A 19 kg battery pack with a flat plastic underside is pushed by hand into a floor-level bay and rests on two runners. It is changed now and then, and otherwise shakes with the vehicle.
- The runners lie on an aluminium floor plate, centred 55 mm either side of the bay's centreline. The plate has M4 threads there, 100 mm apart along the bay.
- The pack is 250 mm long, centred on those threads. A stop stands at its inner end.
- Charging leads lie on the floor between the runners, and their crimped terminals reach 7 mm above the plate.
- A folded flange begins 66 mm from the centreline on each side.
- Nothing may catch the pack as it slides.
- Needed: 200 a year.

The pack must slide without lubrication and clear the leads. Acetal does the first: at a friction of about 0.25 the push is 19 × 9.81 × 0.25 = 47 N. A strip 10 mm thick does the second, with 3 mm to spare over the leads' terminals.

The width follows from the flange at 66 mm. A strip of 20 mm centred at 55 mm ends at 65 mm, 1 mm short of it. The length is 240 mm, so the pack is carried along nearly all its underside and the strip stays 5 mm clear of the stop. Pressure is no issue: 93 N on the 20 × 220 mm of flat top is 0.02 MPa.

Two countersunk M4 screws hold each strip, with their heads 0.5 mm below the surface so that the pack cannot catch on them. Square ends would still catch it: a pack pushed in low would butt against a step of up to 10 mm. So each end has a bevel at 45° over its full height of 10 mm, which lifts even a pack whose front edge rests on the floor plate. That leaves 220 mm of flat top under the pack. The strip is milled from plate, with the corners rounded to 4 mm. A mould would not pay for a plain bar in these numbers.

The model, in CadQuery:

```python
"""Battery runner. The origin is in the middle of its underside, 55 mm from the bay's centreline; y runs along the bay and z up."""

import cadquery as cq

RUNNER_T = 10
CLEAR = {3: 3.4, 4: 4.5, 5: 5.5, 6: 6.6, 8: 9}

RUNNER_HOLES = [(0, 50), (0, -50)]


def make_battery_runner():
    # 1 over at each end, which the bevels take off
    runner = (
        cq.Workplane("XY")
        .rect(20, 242)
        .extrude(RUNNER_T)
        .edges("|Z")
        .fillet(4)
    )
    # bevels that run out at the floor plate, and lift a pack pushed in low
    bevelled = (
        cq.Workplane("YZ")
        .polyline([(-120, 0), (120, 0), (120 - RUNNER_T, RUNNER_T), (RUNNER_T - 120, RUNNER_T)])
        .close()
        .extrude(10, both=True)
    )
    return (
        runner.intersect(bevelled)
        .faces(">Z")
        .workplane(origin=(0, 0, RUNNER_T))
        .pushPoints(RUNNER_HOLES)
        .cskHole(CLEAR[4], 10, 90)
    )


result = make_battery_runner()
```
